- Finishes the top of each end of a 600 mm wide cabinet, and supports the deck's end. Upright corners are R 70.
- Datum: x inward from the end face, y from the centreline, z from the floor (mm).
- Deck: its underside is at z = 865.3, its edge at x = 27.5. A rubber seal on that edge fills the gap to the rim at x = 25.
- Frame: tube tops at z = 796.3, drilled for M4 at x = 34, y = ±72.
- Side panels meet it at x = 90. Their outline rises to z = 846, leans in by 15 up to z = 870, then runs level to 25 in.
- Below, the outer sheet, 1.5 thick, ends at z = 797.7. At one end a second sheet behind it ends at z = 785.7. No gap may show.
- A hand may lean on the deck's edge with 200 N.
- Mains leads run nearby, so it must not feed a flame. Wiped daily.
- 120 a year, the same at both ends.

Rim, two rounded corners, deck ledge and mounting posts meet here. In sheet metal that means welding and grinding double-curved corners, 120 times a year. One moulding does it all, so I accept the tool. ABS of V0 grade stops burning by itself and takes paint to match the panels.

The wall is about 3 mm and follows the side panels' outline. Its upright face leans in 0.6 mm as draft, and the two ends taper too, so the part leaves a mould that opens straight along z.

A ledge 12 mm wide and 3 mm thick carries the deck at z = 865.3. A thin lip runs down to z = 786 behind the outer sheet, so a 12 mm overlap hides the joint.

Two posts stand on the frame at y = ±72. They are hollow, with walls near 2.7 mm, because solid ones would sink at the surface. An M4 screw drops down each well and clamps a 3 mm floor onto the tube; the deck then covers the wells.

The model, in CadQuery:

```python
"""End cap. The moulded top of one end, with a ledge for the deck, a lip behind the outer sheet and two hollow posts."""

import cadquery as cq

FOOT_Z = 809
HALF_L, HALF_W, HEIGHT, CORNER_R = 400, 300, 870, 70
SKIN_T, DECK_T, BEND_R, SEAM_X, SEAM_GAP = 1.52, 2.66, 2, 310, 0.6
RIM, RIM_SLOPE, RIM_Z, DECK_Z = 25, 15, 846, 868  # the rim's width, how far its slope leans in, where that starts; the deck's top
BAND_Z = (728, 798)
TUBE = 25.4
PLATE_T = 12.7
BEAM_Y = 72
BEAM_Z = FOOT_Z - PLATE_T - TUBE / 2
CAP_WALL, CAP_SKIRT, CAP_LEDGE, CAP_SCREW_X = 3, 786, 12, 366
CAP_DRAFT = 0.6  # the cap's face leans in
CAP_POSTS = [(HALF_L - CAP_SCREW_X, y) for y in (-BEAM_Y, BEAM_Y)]


def make_turned(profile):
    """Revolves a half section (r, z) about z."""
    return cq.Workplane("XZ").polyline(profile).close().revolve(360, (0, 0, 0), (0, 1, 0))


def round_the_end(section, bends=()):
    """A section, as distance in from the face and height, swept round one end of the cabinet; x = 0 is its face."""
    leg = HALF_L - SEAM_X - SEAM_GAP / 2
    path = (
        cq.Workplane("XY")
        .moveTo(leg, -HALF_W)
        .lineTo(CORNER_R, -HALF_W)
        .tangentArcPoint((0, -HALF_W + CORNER_R), relative=False)
        .lineTo(0, HALF_W - CORNER_R)
        .tangentArcPoint((CORNER_R, HALF_W), relative=False)
        .lineTo(leg, HALF_W)
    )
    sketch = cq.Sketch().polygon([*section, section[0]])
    for corner, radius in bends:
        sketch = sketch.reset().vertices(cq.selectors.NearestToPointSelector((*corner, 0))).fillet(radius)
    sketch.reset()
    rim = cq.Workplane("YZ", origin=(leg, -HALF_W, 0)).placeSketch(sketch).sweep(path)
    # draft on its ends
    ends = (
        cq.Workplane("XZ")
        .polyline([(-1, 700), (leg - 1.3, 700), (leg, BAND_Z[1]), (leg - 1.3, 900), (-1, 900)])
        .close()
        .extrude(HALF_W + 1, both=True)
    )
    return rim.intersect(ends)


def cap_well():
    """The hollow of a post, with the hole for its screw."""
    z = BEAM_Z + TUBE / 2
    return make_turned([(0, z), (2.25, z), (2.3, z + CAP_WALL), (4.2, z + CAP_WALL), (5, DECK_Z - DECK_T), (0, DECK_Z - DECK_T)])


seat, foot, w = DECK_Z - DECK_T, BEAM_Z + TUBE / 2, CAP_WALL
knee, top, inner_knee, inner_top = (CAP_DRAFT, RIM_Z), (RIM_SLOPE, HEIGHT), (w + CAP_DRAFT + 0.2, RIM_Z - 0.8), (RIM_SLOPE + 1.7, HEIGHT - w)
section = [(RIM - 0.1, HEIGHT), top, knee, (0, BAND_Z[1]), (SKIN_T, BAND_Z[1]), (SKIN_T + 0.15, CAP_SKIRT), (w + 0.05, CAP_SKIRT), inner_knee, inner_top,
           (RIM - w - 0.1, HEIGHT - w), (RIM - w, seat - w), (RIM + CAP_LEDGE + 0.1, seat - w), (RIM + CAP_LEDGE, seat), (RIM, seat)]
cap = round_the_end(section, [(knee, BEND_R + SKIN_T), (top, BEND_R + SKIN_T), (inner_knee, 1), (inner_top, 1)])
post = make_turned([(0, foot), (6.9, foot), (7.7, seat - w), (7.6, seat), (0, seat)])
well = cap_well()
for x, y in CAP_POSTS:
    cap = cap.union(post.translate((x, y, 0))).cut(well.translate((x, y, 0)))

result = cap
```
